- Carries the slewing ring of a demolition grapple on the frame's deck, a 15 mm steel plate that is welded up before the ring goes on.
- Datum: the ring's axis.
- The ring's outer race is 550 mm across at its foot, with a bore of 446 mm; from 10 mm up it has gear teeth, 588 mm across. It has 18 holes for M16 screws of class 12.9 on a circle of 510 mm, the first at 10 degrees and then every 20, and two 12 mm dowel holes on the same circle at 0 and 180 degrees.
- The inner race's lower face is 9 mm above that of the outer race.
- Load: 90 kN m of tilting and 3.4 kN m of turning.
- A fixed cover passes round the outside, below the gear teeth, at a radius of 286 mm.
- The race has to lie flat, or its balls jam. 300 a year.

At the worst screw the tilting pulls on the joint with 4 × 90 / (0.51 × 18) = 39 kN. The screw's preload, about 130 kN, keeps the joint shut, so the screw itself feels only a small part of that pull, but its thread has to hold the preload. A 15 mm deck would give an M16 thread less than one diameter of hold, and it warps when the frame is welded. A separate ring solves both: at 23 mm it gives 1.4 diameters of thread in S355, and it has metal to spare for facing.

It is cut from plate, 550 mm outside to match the race's foot, which keeps it 11 mm inside the passing cover, and 430 mm in the bore. It is welded to the deck first. Only then is the top faced flat and the holes drilled, tapped and reamed.

The same facing leaves a rim 2 mm high and 445.5 mm across, which centres the race with 0.25 mm a side and stays 7 mm below the inner race. Two dowels, a press fit in the seat, take turning load off the screws.

CAD program (build123d, mm):

```python
"""Ring seat."""

import math
from typing import NamedTuple
from build123d import *

def polar(r, angle, about=(0, 0)):
    return about[0] + r * math.cos(math.radians(angle)), about[1] + r * math.sin(math.radians(angle))


def pitch_circle(d, count, first=0):
    return [polar(d / 2, first + k * 360 / count) for k in range(count)]


def tan(angle):
    return math.tan(math.radians(angle))


DOWN = (0, 0, -1)
DOWEL_PRESS = 0.03  # in the piece that keeps the dowel
SEAT_D, SEAT_BORE, SEAT_T = 550, 430, 23
SEAT_RIM_D, SEAT_RIM_H = 445.5, 2
OUTER_PCD = 510
OUTER_SCREWS = pitch_circle(OUTER_PCD, 18, 10)
OUTER_DOWELS = pitch_circle(OUTER_PCD, 2)


class Drilling(NamedTuple):
    at: tuple
    along: tuple
    d: float
    depth: float
    tap: float = 0
    tap_depth: float = 0
    pitch: float = 0
    sink: float = 0
    ream: bool = False


COARSE = {6: 1, 8: 1.25, 10: 1.5, 12: 1.75, 16: 2, 20: 2.5}
POINT = tan(31) / 2


def tapped(at, along, size, length, pitch=0):
    pitch = pitch or COARSE[size]
    return Drilling(at, along, {8: 6.8, 12: 10.2}.get(size, size - pitch), length + 3 * pitch, size, length, pitch)


def through(spots, t, size, tap=False, ream=False):
    """Holes from the top of a plate t thick."""
    if tap:
        return [tapped((*p, t), DOWN, size, t + 2 * COARSE[size]) for p in spots]
    return [Drilling((*p, t), DOWN, size, t + 1, ream=ream) for p in spots]


def drill(holes):
    for h in holes:
        shape = [(0, h.depth + h.d * POINT), (h.d, h.depth)]
        if h.tap:
            shape += [(h.d, h.tap_depth), (h.tap, h.tap_depth), (h.tap, 0)]
        else:
            shape += [(h.d, (h.sink - h.d) / 2), (h.sink, 0)] if h.sink else [(h.d, 0)]
        cut = Face(Wire.make_polygon([(d / 2, 0, z) for d, z in shape + [(0, 0)]]))
        revolve(Plane(h.at, z_dir=h.along) * cut, Axis(h.at, h.along), mode=Mode.SUBTRACT)


def ring(bore, d, t):
    with BuildPart() as part:
        with BuildSketch():
            Circle(d / 2)
            Circle(bore / 2, mode=Mode.SUBTRACT)
        extrude(amount=t)
    return part.part


SEAT_HOLES = through(OUTER_SCREWS, SEAT_T, 16, tap=True) + through(OUTER_DOWELS, SEAT_T, 12 - DOWEL_PRESS, ream=True)

with BuildPart() as seat:
    add(ring(SEAT_BORE, SEAT_D, SEAT_T))
    add(ring(SEAT_BORE, SEAT_RIM_D, SEAT_T + SEAT_RIM_H))
    drill(SEAT_HOLES)

result = seat.part
```
